A stepper motor swings a wafer-handling arm through 180° by a pair of gears. This is the large gear, fixed to the arm's hollow shaft.

- The steel pinion has 20 teeth, module 1.5, 20° pressure angle, 12 mm wide, 75 mm from the shaft's axis. The arm must turn four times slower.
- Above: the shaft's flange, with a 31.96 mm spigot 3 mm long and four M5 threads 47.14 mm square.
- Below, 12 mm from that flange: the housing of a second motor, which turns with the shaft. It has a 43.96 mm spigot 1.3 mm high, and its four long M5 screws reach up into the flange.
- A 5 mm inductive sensor looks down from 0.5 mm above, 50 mm from the axis. It must find one home position.
- Torque on the arm up to 3.4 N m; reach 600 mm.
- Runs in air. 12 a year.

Four times 20 teeth makes 80, a pitch diameter of 120 mm and the required 75 mm between centres. The wheel is 12 mm thick, which fills the space between flange and motor housing and matches the pinion's width.

At 3.4 N m the teeth carry 3,400 / 60 = 57 N. With a form factor of 0.43 the root stress is 57 / (12 × 1.5 × 0.43) = 7 MPa. Plain C45 is more than strong enough, and it turns and hobs well. Blackening slows rust.

Each tooth of wheel and pinion is 0.05 mm thin, so that the pair cannot bind. Together that play lets the tray move 0.1 × 600 / 60 = 1 mm.

The wheel also centres its neighbours: a 32 mm bore takes the shaft's spigot, and a 44 mm recess, 1.5 mm deep, the motor housing's. Four 5.5 mm holes let the long screws clamp the whole stack, so the wheel needs no key. A single 6 mm hole, wider than the sensor, marks home.

CAD program (CadQuery, mm):

```python
"""Swing wheel."""

import cadquery as cq
from math import acos, cos, pi, radians, sin, tan

CLEAR = {5: 5.5}  # clearance holes by thread

NEMA23_HOLES = 47.14
NEMA23_SPIGOT = 44
SPIGOT_H = 1.5

BACKLASH = 0.05


def spur_teeth(module, teeth, thickness):
    """Involute teeth of 20 degrees; the first stands on +x."""
    pitch, pressure = module * teeth / 2, radians(20)
    base, root, tip = pitch * cos(pressure), pitch - 1.25 * module, pitch + module

    def polar(r, turn):
        return r * cos(turn), r * sin(turn)

    def flank(r, side, k):
        lean = acos(base / r)
        turn = 2 * pi * k / teeth + side * ((pi * module / 2 - BACKLASH) / (2 * pitch) + tan(pressure) - pressure - tan(lean) + lean)
        return polar(r, turn)

    outline = cq.Workplane("XY").moveTo(*flank(root, -1, 0))
    for k in range(teeth):
        outline = (
            outline
            .threePointArc(flank(pitch, -1, k), flank(tip, -1, k))
            .threePointArc(polar(tip, 2 * pi * k / teeth), flank(tip, 1, k))
            .threePointArc(flank(pitch, 1, k), flank(root, 1, k))
            .threePointArc(polar(root, 2 * pi * (k + 0.5) / teeth), flank(root, -1, k + 1))
        )
    return outline.close().extrude(thickness)


SWING_MODULE = 1.5
WHEEL_TEETH = 80
WHEEL_T = 12
WHEEL_BORE = 32
SWING_SENSOR_AT = (50 * cos(radians(45)), 50 * sin(radians(45)))


def make_swing_wheel():
    bore = cq.Workplane("XY").circle(WHEEL_BORE / 2).extrude(WHEEL_T)
    spigot = cq.Workplane("XY").circle(NEMA23_SPIGOT / 2).extrude(SPIGOT_H)
    sensor_hole = cq.Workplane("XY").pushPoints([SWING_SENSOR_AT]).circle(6 / 2).extrude(WHEEL_T)
    motor_holes = (
        cq.Workplane("XY")
        .rarray(NEMA23_HOLES, NEMA23_HOLES, 2, 2)
        .circle(CLEAR[5] / 2)
        .extrude(WHEEL_T)
    )
    return (
        spur_teeth(SWING_MODULE, WHEEL_TEETH, WHEEL_T)
        .cut(bore)
        .cut(spigot)
        .cut(sensor_hole)
        .cut(motor_holes)
    )


result = make_swing_wheel()
```
